- Upper tail fin of a petrol-engined drone, fixed, for directional stability.
- Datum: y = 0 at the front face of the rear post, positive aft; z is height above ground.
- Rear post: plywood, y = 0 to 6, at most 13 mm wide, top at z = 612. Front post: y = −105 to −102, at most 28 mm wide, top at z = 555. Both narrow to suit the fin.
- Fuselage back: z = 452 at y = −120, 431 at y = 10, 408 at y = 102.
- A separate strake ends at y = −181, about 40 mm wide near its foot. The fin's faces run on from it.
- Room: up to z = 780, and aft to y = 250, where the propeller turns.
- Side load: 40 N at mid-height, from a gust at 35 m/s.
- 80 a year, outdoors, near exhausts.

Forty newtons about 120 mm above the back is 4.8 N m. The front post alone, 28 × 3 mm at its foot, would bear that at about 12 MPa. The fin can therefore be a light shell that hands its load to the posts.

It is powder-printed in PA12 with a 1 mm wall, and shaped as a symmetrical section that thins from a broad root to about 2 mm at the tip. The hollow is open at the root, so powder falls out and the posts slide in, with 0.12 mm a side for glue where the fin narrows onto them. Above z = 630, clear of both posts, the tip is solid. The last 7% of the chord is solid too, for a firm trailing edge.

The foot is cut to the fuselage's back, less a glue line. From the strake's end to the tip the piece is 378 mm long, which fits the printer.

The model, in CadQuery:

```python
"""Dorsal fin. The dorsal fin (side 1), or the ventral fin, which guides the tail skid and seats its spring; or the strake ahead of either.
The front face of the rear post, which is part of the firewall, lies at y = 1640 here, not at 0; z is height above ground."""

import cadquery as cq
from math import atan, cos, hypot, sin, sqrt

SKIN = 0.75
MOULDING = 1
BOND = 0.12  # glue line on curved faces
HULL = [(22, 0, 331, 331, 331), (52, 60, 371, 298, 331), (150, 107, 417, 268, 334), (260, 134, 466, 242, 341),
        (400, 154, 504, 207, 356), (560, 168, 523, 175, 375), (720, 172, 525, 155, 391), (880, 164, 514, 154, 401),
        (1040, 147, 497, 171, 403), (1200, 127, 482, 196, 399), (1360, 108, 470, 220, 386), (1520, 90, 452, 239, 365),
        (1650, 72, 431, 253, 345), (1742, 55, 408, 265, 331)]
# y, fullness of the back, lean of the flanks: the chine grows from y 500 until just past amidships, and runs on to the rear wing
HULL_CHINE = [(500, 0.66, 0.03), (950, 0.56, 0.15)]
HULL_FLANKS, HULL_BELLY = (0.7, 0.9), 0.8
HULL_BAND = 3.5  # the wall stands upright this far to each side of the seam, where its flange is routed off
FOIL_ALONG = (0, 0, 0.1, 0.3, 0.6, 1)
FOIL_THICK = (0, 0.286, 0.572, 0.633, 0.465, 0)
FOIL_WALL = ((1, 0), (1, 1.3), (0, 1), (0, 1), (0, 1), (0, 1))
DORSAL = [(405, 1215, 1709, 56), (445, 1290, 1707, 45), (485, 1372, 1708, 34), (525, 1450, 1717, 26), (570, 1533, 1735, 20),
          (610, 1594, 1767, 15), (645, 1650, 1798, 10.5), (672, 1714, 1821, 6.5), (686, 1772, 1832, 3.5), (692, 1806, 1837, 1.6)]
FIN_SOLID_FROM = 630  # the dorsal fin's tip is solid beyond this height
FIN_L = 378  # what the printer takes; ahead of it the strake is a piece of its own


def between(rows, t, knots=None):
    """The row at t on a smooth curve through the rows."""
    knots = knots or [r[0] for r in rows]
    k = min(sum((t - v) * (knots[-1] - knots[0]) > 0 for v in knots[1:]), len(rows) - 2)

    def rate(i, j):
        a = min(max(i - 1, 0), len(rows) - 3)
        (p, q, r), (u, v, w) = knots[a:a + 3], (row[j] for row in rows[a:a + 3])
        return (v - u) / (q - p) + ((w - v) / (r - q) - (v - u) / (q - p)) / (r - p) * (2 * knots[i] - p - q)

    h = knots[k + 1] - knots[k]
    s = (t - knots[k]) / h
    return [(1 + 2 * s) * (1 - s) ** 2 * rows[k][j] + s * (1 - s) ** 2 * h * rate(k, j) + s * s * (3 - 2 * s) * rows[k + 1][j] + s * s * (s - 1) * h * rate(k + 1, j)
            for j in range(1, len(rows[0]))]


def steps(a, b, n):
    return [a + (b - a) * k / (n - 1) for k in range(n)]


def blossom(poles, turns):
    for t in turns:
        poles = [tuple(u + (v - u) * t for u, v in zip(p, q)) for p, q in zip(poles, poles[1:])]
    return poles[0]


def stretch(poles, a, b):
    """The poles of the same Bezier curve from a to b."""
    n = len(poles) - 1
    return [blossom(poles, [a] * (n - k) + [b] * k) for k in range(n + 1)]


def closed(*curves):
    """A wire of Bezier curves, joined by straight lines where they don't meet."""
    curves = [[cq.Vector(*p) for p in poles] for poles in curves]
    edges = []
    for poles, after in zip(curves, curves[1:] + curves[:1]):
        edges.append(cq.Edge.makeBezier(poles))
        if (poles[-1] - after[0]).Length > 1e-6:
            edges.append(cq.Edge.makeLine(poles[-1], after[0]))
    return cq.Wire.assembleEdges(edges)


def station(y, wall):
    """Half width, top, bottom and widest line of the fuselage at y, wall inside its skin."""
    nose = HULL[0][0]
    knots = [sqrt(r[0] - nose) for r in HULL]
    row = lambda d: between(HULL, sqrt(d), knots)
    depth = y - nose
    sizes = row(depth)
    for j, out in enumerate((1, 1, -1)):
        lean = 0
        for _ in range(6):
            d = depth - wall * sin(lean)
            lean = atan(out * (row(d + 0.001)[j] - row(d - 0.001)[j]) / 0.002)
        sizes[j] = row(depth - wall * sin(lean))[j] - out * wall * cos(lean)
    return sizes


def arch(y, side, wall):
    """Poles (x, z) of the back (side 1) or belly (side -1) at y."""
    half, top, bottom, mid = station(y, wall)
    (y0, crown0, lean0), (y1, crown1, lean1) = HULL_CHINE
    t = min(max((y - y0) / (y1 - y0), 0), 1)
    t = t * t * (3 - 2 * t)
    mid += side * HULL_BAND
    high, flank, crown = (top - mid, HULL_FLANKS[0], crown0 + (crown1 - crown0) * t) if side > 0 else (bottom - mid, HULL_FLANKS[1], HULL_BELLY)
    right = [(half, mid), (half - (lean0 + (lean1 - lean0) * t) * flank * abs(high), mid + flank * high), (crown * half, mid + (1.6 - flank / 2) * high)]
    return right + [(-x, z) for x, z in right[::-1]]


def hull_part(y0, y1, wall):
    ring = lambda y: closed(*([(x, y, z) for x, z in arch(y, side, wall)][::side] for side in (1, -1)))
    return cq.Workplane(obj=cq.Solid.makeLoft([ring(y) for y in steps(y0, y1, 14)]))


def fin_foil(rows, z, wall=0.0):
    """Poles (y, x) of the port face of a fin at height z."""
    nose, tail, thick = between(rows, z)
    sweep = min(hypot(1, (between(rows, z + 0.1)[0] - between(rows, z - 0.1)[0]) / 0.2), 3)
    return [(nose + (tail - nose) * along + wall * dy * sweep, thick * half + SKIN * along - wall * dz)
            for along, half, (dy, dz) in zip(FOIL_ALONG, FOIL_THICK, FOIL_WALL)]


def fin_wire(rows, z, wall=0.0, end=1.0):
    poles = stretch(fin_foil(rows, z, wall), 0, sqrt(end))
    return closed(*([(side * x, y, z) for y, x in poles][::side] for side in (1, -1)))


root, (end, _, tail, _) = DORSAL[0][0], DORSAL[-1]

room = cq.Workplane(obj=cq.Solid.makeLoft([fin_wire(DORSAL, z, MOULDING, 0.93) for z in steps(root - 1, FIN_SOLID_FROM, 14)]))
fin = cq.Workplane(obj=cq.Solid.makeLoft([fin_wire(DORSAL, end + (root - end) * t ** 1.4) for t in steps(1, 0, 24)]))
printed = (
    cq.Workplane("XY", origin=(0, tail - FIN_L, root - 5))
    .box(100, FIN_L + 10, end - root + 10, centered=(True, False, False))
)

result = fin.cut(room).cut(hull_part(1180, 1740, -BOND)).intersect(printed)
```
